Holds the gears that make a fan's head sweep. Datum: motor shaft axis and rear face; x across, y back, z up.

- Motor: 16 mm centring boss, 3 proud; M4 holes at (x, z) = (−18, 14), (−13, −19), (10, −21); worm on the shaft at y 22.
- Acetal worm wheel, 32.9 across, vertical axis at x 19.05, y 22; its hub rests at z −4.6.
- Nylon spindle on that axis, lifted 6 mm to stop the sweep: 10 mm barrel, guided by the lid above z 8.2; 9.7 mm pinion from z −14 to −5, then a 5.6 journal to −23.5.
- Acetal output gear, 39.3 across, at x 0, y 35.1, z −11 to −5.5. Its 8 mm axle, tapered for draft, leaves below to a crank that starts at −27.3. A link pulls there with 60 N at z −39.8.
- Lid on top at z 6.2, three 2.9 screws in 3.2 holes.
- Motor cover, 50 inside radius at y 0, narrowing to 48 toward its end at y 69, where the corner is rounded by 12; held by one 2.9 screw on the shaft axis at y 69.
- Greased; 200,000 a year.

Gear centres decide this part, so one moulding holds them, in PA6-GF30 for stiffness. Only the spindle's top is guided by the lid, which can shift 0.15 mm in its screw holes. The box's 3 mm flange has a 16.2 mm hole on the motor's boss, which centres the box on the shaft to within 0.1 mm. Three M4 screws hold it.

The walls are 2 mm and stand about 1 mm off both gears. The floor lies at z −12, and a raised seat carries the wheel at −4.6. Below it a well takes the pinion, and a 5.8 mm bearing the journal.

The link pulls 12.8 mm below the box, so the axle's bearing is 15 mm long. It starts at 8.2 mm and narrows with the axle, which keeps the play at 0.2 mm.

Acetal runs well on plain nylon, but the glass in this one can wear the axle and the wheel's hub. The spindle is nylon on filled nylon, a poorer pair that relies on slow running and grease.

Bosses at the rim take the lid's screws, and one at the back reaches to y 69 for the cover's. Side cores form the holes along y.

The part in CadQuery (millimetres):

```python
"""Gearbox. x across, y back, z up from the motor's shaft.

The motor's rear face lies at y 42 here, so every y is 42 more than in the brief.
MOTOR_REAR and COVER_END count forward, against y.
"""

from math import radians, sqrt, tan
import cadquery as cq

WALL = 2  # of the mouldings
PILOT = 2.3
DRAFT = 0.55  # the least draft, on core pins and bearings
SHAFT_D = 8
MOTOR_REAR = -42
MOTOR_BOSS = 16
GEARBOX_SCREWS = [(-18, 14), (-13, -19), (10, -21)]
COVER_END = -113
MODULE = 0.7
WHEEL_TEETH = 45
PINION_TEETH = 11
GEAR_TEETH = 55
WHEEL_X, WHEEL_Y = (SHAFT_D + (WHEEL_TEETH - 2) * MODULE) / 2, 64
GEAR_Y = WHEEL_Y + sqrt((MODULE * (PINION_TEETH + GEAR_TEETH) / 2) ** 2 - WHEEL_X**2)
BOX_RIM, BOX_FLOOR, BOX_WELL, BOX_FOOT, BOX_FLANGE, WHEEL_SEAT = 6.2, -12, -14, -27, 3, -4.6
WHEEL_ROOM = 17.6
GEAR_ROOM = 21
BOX_SCREWS = [(-22, 65), (22, 89), (34.5, 49)]
BARREL_D = 10
JOURNAL_D = 5.6
JOURNAL_END = -23.5
AXLE_D = 8


def post(d, z0, z1, draft=0.0, at=(0, 0)):
    """A round post or hole, d across at z0, which narrows toward z1 by its draft."""
    end = d / 2 - abs(z1 - z0) * tan(radians(draft))
    return (
        cq.Workplane("XZ")
        .polyline([(0, z0), (d / 2, z0), (end, z1), (0, z1)])
        .close()
        .revolve(360, (0, 0, 0), (0, 1, 0))
        .translate((at[0], at[1], 0))
    )


def along_y(body):
    """A post turned from the Z axis onto the Y axis."""
    return body.rotate((0, 0, 0), (1, 0, 0), -90)


def box_plan(grow, z=0.0):
    """The room in the gearbox, seen from above, grown all round."""
    return (
        cq.Sketch()
        .push([(WHEEL_X, WHEEL_Y)])
        .circle(WHEEL_ROOM + grow)
        .push([(0, GEAR_Y)])
        .circle(GEAR_ROOM + grow)
        .push([(0, BOX_FLANGE - MOTOR_REAR - grow + 10)])
        .rect(22 + 2 * grow, 20)
        .reset()
        .clean()
        .moved(cq.Location((0, 0, z)))
    )


def box_flange(z):
    """The thickness of the gearbox's flange, which has draft both ways from the rim."""
    return BOX_FLANGE - abs(z - BOX_RIM) * tan(radians(0.6))


face = -MOTOR_REAR
box = (
    cq.Workplane("XY")
    .placeSketch(box_plan(WALL, BOX_RIM), box_plan(WALL - 0.3, BOX_FLOOR - WALL))
    .loft(ruled=True)
)

# the flange on the motor
flange_sections = [
    cq.Sketch().rect(40 + 2 * box_flange(z), 2 * box_flange(z)).moved(cq.Location((0, face, z)))
    for z in (-27, BOX_RIM, 20)
]
box = box.union(cq.Workplane("XY").placeSketch(*flange_sections).loft(ruled=True))

for screw in BOX_SCREWS:
    box = box.union(post(6.6, BOX_RIM, -7.5, 1, at=screw))
# takes the rear cover's screw
box = box.union(along_y(post(6.6, GEAR_Y + GEAR_ROOM, -COVER_END - WALL, 1)))

room = (
    cq.Workplane("XY")
    .placeSketch(box_plan(0, BOX_RIM), box_plan(-0.3, BOX_FLOOR))
    .loft(ruled=True)
)
box = box.cut(room)

# the wheel's seat, and the spindle's well and bearing
wheel = (WHEEL_X, WHEEL_Y)
box = (
    box.union(post(15, BOX_FLOOR - 1, WHEEL_SEAT, 1, at=wheel))
    .union(post(15, BOX_FLOOR - 1, BOX_WELL - WALL, 1, at=wheel))
    .union(post(10, BOX_WELL, JOURNAL_END, 1, at=wheel))
    .cut(post(BARREL_D + 0.8, WHEEL_SEAT, BOX_WELL, 1, at=wheel))
    .cut(post(JOURNAL_D + 0.2, BOX_WELL, JOURNAL_END, -DRAFT, at=wheel))
)

gear = (0, GEAR_Y)
box = (
    box.union(post(AXLE_D + 4.6, BOX_FLOOR, BOX_FOOT, 1, at=gear))
    .cut(post(2 * GEAR_ROOM - 1.4, BOX_FLOOR, WHEEL_SEAT, -1, at=gear))
    .cut(post(AXLE_D + 0.2, BOX_FLOOR, BOX_FOOT, DRAFT, at=gear))
)

for screw in BOX_SCREWS:
    box = box.cut(post(PILOT, BOX_RIM, -5.8, DRAFT, at=screw))

box = (
    box.cut(along_y(post(90, 0, face)))
    .cut(along_y(post(MOTOR_BOSS + 0.2, face, face + BOX_FLANGE + 1)))
    .cut(along_y(post(PILOT, -COVER_END - WALL, GEAR_Y + GEAR_ROOM + 1, DRAFT)))
)

screw_holes = (
    cq.Workplane("XZ", origin=(0, face, 0))
    .pushPoints(GEARBOX_SCREWS)
    .circle(2.25)
    .extrude(-BOX_FLANGE)
)
box = box.cut(screw_holes)

result = box
```
